In a 24 V fan motor, the coils on one half of the stator core must be kept off the steel, and the circuit board must be carried above them. From the core's mid-plane, the steel reaches 6 mm up: a 16 mm square hub and four teeth 6 mm wide, with pole shoes starting 15.7 mm from the axis. A 12 mm bearing tube passes through the middle. Each tooth gets 300 turns of 0.19 mm wire, laid by needle to a build of 3.6 mm. Four solder pins of 0.8 mm diameter stand 9.5 mm from the axis, between the teeth, with their feet at 6.8 mm. The board's underside lies at 13 mm. The coils may reach about 90 °C, and the pins are soldered in place. The line needs 60,000 a year.

Heat from coils and soldering, thin walls and pressed pins point to nylon, PA6 V0, injection moulded. The shell slips over the core from one end and lines hub and teeth with 0.7 to 0.8 mm, which is ample at 24 V and costs little winding room.

Cheeks behind the pole shoes rise 3.6 mm above the deck, the height of the coil, and stop the wire from sliding off the teeth. From each cheek a leg 4 mm wide goes on to 13 mm, so the board lies on four points clear of the copper.

The pins sit in posts 2.8 mm in diameter and 2.8 mm high, with 0.79 mm holes for a light press fit. A collar round the tube keeps the crossing wires off the brass. Shell and cheeks have 0.5° of draft, and everything draws along the axis, so no slides are needed.

The part in FreeCAD (millimetres):

```python
"""Board insulator. The half shell with a leg on each cheek, on which the board lies."""

import math

import FreeCAD as App
import Part
from FreeCAD import Vector

BORE_DRAFT = 0.5
TUBE_D = 12
CORE_R = 19.5
CORE_H = 12
CORE_Z = -21
CORE_HUB = 16
TOOTH = 6
SHOE_X = 15.7
CHEEK_X = SHOE_X - 0.1
LINER = 0.8
COIL_BUILD = 3.6
PIN_D = 0.8
PIN_R = 9.5
PIN_ANGLES = (45, 135, 225, 315)
POST_H = 2.8
BOARD_T = 1
BOARD_Z = -7
LEG_W = 4

ORIGIN = Vector(0, 0, 0)
Z_AXIS = Vector(0, 0, 1)


def around(shape):
    """Four copies of a shape, a quarter turn apart."""
    return [shape.rotated(ORIGIN, Z_AXIS, angle) for angle in (0, 90, 180, 270)]


def drafted_cross(hub, length, width, height):
    """Square hub with four arms, drafted inwards; the inner corners open into cones."""
    h, a, w = hub / 2, length / 2, width / 2
    d = height * math.tan(math.radians(BORE_DRAFT))
    # one quarter of the outline: each side at the bottom and at the top
    sides = [
        ((a, -w), (a, w), (a - d, -w + d), (a - d, w - d)),
        ((a, w), (h, w), (a - d, w - d), (h, w - d)),
        ((h, w), (h, h), (h - d, w), (h - d, h - d)),
        ((h, h), (w, h), (h - d, h - d), (w, h - d)),
        ((w, h), (w, a), (w - d, h), (w - d, a - d)),
    ]
    faces, bottom, top = [], [], []
    for b1, b2, t1, t2 in sides:
        p1, p2 = Vector(*b1, 0), Vector(*b2, 0)
        q1, q2 = Vector(*t1, height), Vector(*t2, height)
        faces += around(Part.Face(Part.makePolygon([p1, p2, q2, q1, p1])))
        bottom += around(Part.makeLine(p1, p2))
        top += around(Part.makeLine(q1, q2))
    m = d * math.sqrt(0.5)
    for x, y in ((h, w), (w, h)):
        corner = Vector(x, y, 0)
        cone = Part.makeCone(0, d, height, corner, Z_AXIS, 90).rotated(corner, Z_AXIS, 180)
        faces += around([f for f in cone.Faces if isinstance(f.Surface, Part.Cone)][0])
        arc = Part.Arc(Vector(x, y - d, height), Vector(x - m, y - m, height), Vector(x - d, y, height))
        top += around(arc.toShape())
    for edges in (bottom, top):
        faces.append(Part.Face(Part.Wire(Part.sortEdges(edges)[0])))
    return Part.makeSolid(Part.makeShell(faces))


def drafted_box(x1, x2, width, height):
    def outline(inset, z):
        xa, xb, y = x1 + inset, x2 - inset, width / 2 - inset
        return Part.makePolygon([
            Vector(xa, -y, z), Vector(xb, -y, z), Vector(xb, y, z), Vector(xa, y, z), Vector(xa, -y, z),
        ])

    inset = height * math.tan(math.radians(BORE_DRAFT))
    return Part.makeLoft([outline(0, 0), outline(inset, height)], True, True)


def core_room():
    return drafted_cross(CORE_HUB + 0.2, 2 * CORE_R, TOOTH + 0.2, CORE_H / 2)


def make_insulator():
    """One half shell; z = 0 at the middle of the core."""
    deck = CORE_H / 2 + LINER
    shell = drafted_cross(CORE_HUB + 2 * LINER, 2 * CHEEK_X - LINER, TOOTH + 2 * LINER, deck)
    # cheeks behind the pole shoes
    cheek = drafted_box(CHEEK_X - LINER, CHEEK_X, CORE_HUB, deck + COIL_BUILD)
    shell = shell.multiFuse(around(cheek)).removeSplitter()
    shell = shell.cut(core_room())
    # collar and pin posts
    parts = [Part.makeCylinder(TUBE_D / 2 + 0.1 + LINER, POST_H, Vector(0, 0, deck))]
    for angle in PIN_ANGLES:
        a = math.radians(angle)
        p = Vector(PIN_R * math.cos(a), PIN_R * math.sin(a), deck)
        post = Part.makeCylinder(1.4, POST_H, p)
        parts.append(post.cut(Part.makeCylinder((PIN_D - 0.01) / 2, POST_H, p)))
    shell = shell.multiFuse(parts).removeSplitter()
    return shell.cut(Part.makeCylinder(TUBE_D / 2 + 0.1, deck + POST_H + 2, Vector(0, 0, -1)))


leg_z = CORE_H / 2 + LINER + COIL_BUILD
leg = Part.makeBox(
    LINER - 0.2,
    LEG_W,
    BOARD_Z - BOARD_T - CORE_Z - CORE_H / 2 - LINER - COIL_BUILD,
    Vector(CHEEK_X - LINER + 0.1, -LEG_W / 2, leg_z),
)

result = make_insulator().multiFuse(around(leg)).removeSplitter()
Part.show(result)
```
